- Floor under a drone's two battery packs, which the crew slides in from the rear.
- Datum: centre of the supports' top faces, nose +x, mm.
- Supports: two level beams, 8 thick, at x = ±85, each with one M4 thread at y = 0. Their uprights stand 164 apart.
- Packs: 192 × 76 × 65 and 2 kg each, centred at y = ±38.5, lying lengthwise from x = −96 to 96 on a 3 mm pad.
- Two straps, 25 wide, pass under the shelf at x = ±45 and over the packs.
- The packs must stop at the right place when pushed in, and stay there under braking.
- Load: 120 N downward in a 3 g landing.
- Open to spray from below. One per aircraft, 60 a year.

The packs need a flat floor with an end stop, so one sheet with one bend does the job: 1.5 mm 5052, which takes a tight bend, anodised against spray.

The shelf is 153 mm wide, just the two packs, so it passes between the uprights and the straps pull against the packs instead of loose edges. A lip 16 mm high at the front is the stop. Its inner face is 1.5 mm beyond the packs' position. The rear is open.

Two windows, 140 × 48 mm, remove metal under the middle of each pack. They leave a rib of 29 mm along the centre and 14 mm along each side to span the 170 mm between supports, with full width over the beams. Two 4.5 mm holes take the M4 screws.

The model, in build123d:

```python
"""Pack shelf."""

from build123d import *

CLEAR = {3: 3.4, 4: 4.5}  # ISO 273 medium holes
PACK = (192, 76, 65)
PACK_Y = 38.5
SHELF_T = 1.5
SHELF_LIP = 16
HANGER_X = 85
CUT = Mode.SUBTRACT


def bent(path, t, plane):
    """Section of a sheet that lies to the left of path, with inside radii of one thickness."""
    points = [Vector(p) for p in path]
    ways = [(b - a).normalized() for a, b in zip(points, points[1:])]
    lefts = [Vector(-w.Y, w.X) for w in ways]
    far = [p + (a + b) * (t / (1 + a.dot(b))) for p, a, b in zip(points, lefts[:1] + lefts, lefts + lefts[-1:])]
    with BuildSketch(plane) as sketch:
        with BuildLine():
            Polyline(*points, *far[::-1], close=True)
        make_face()
        for k in range(1, len(points) - 1):
            inner, outer = (far[k], points[k]) if ways[k - 1].cross(ways[k]).Z > 0 else (points[k], far[k])
            fillet(sketch.vertices().sort_by_distance(inner)[0], t)
            fillet(sketch.vertices().sort_by_distance(outer)[0], 2 * t)
    return sketch.sketch


def shelf_windows():
    with BuildSketch() as sketch:
        with Locations((0, -PACK_Y), (0, PACK_Y)):
            RectangleRounded(140, 48, 10)
    return sketch.sketch


front = PACK[0] / 2 + 2 * SHELF_T
with BuildPart() as part:
    extrude(bent([(-front, 0), (front, 0), (front, SHELF_LIP)], SHELF_T, Plane.XZ), PACK_Y + PACK[1] / 2, both=True)
    extrude(shelf_windows(), SHELF_T, mode=CUT)
    with Locations((-HANGER_X, 0), (HANGER_X, 0)):
        Hole(CLEAR[4] / 2)

result = part.part
```
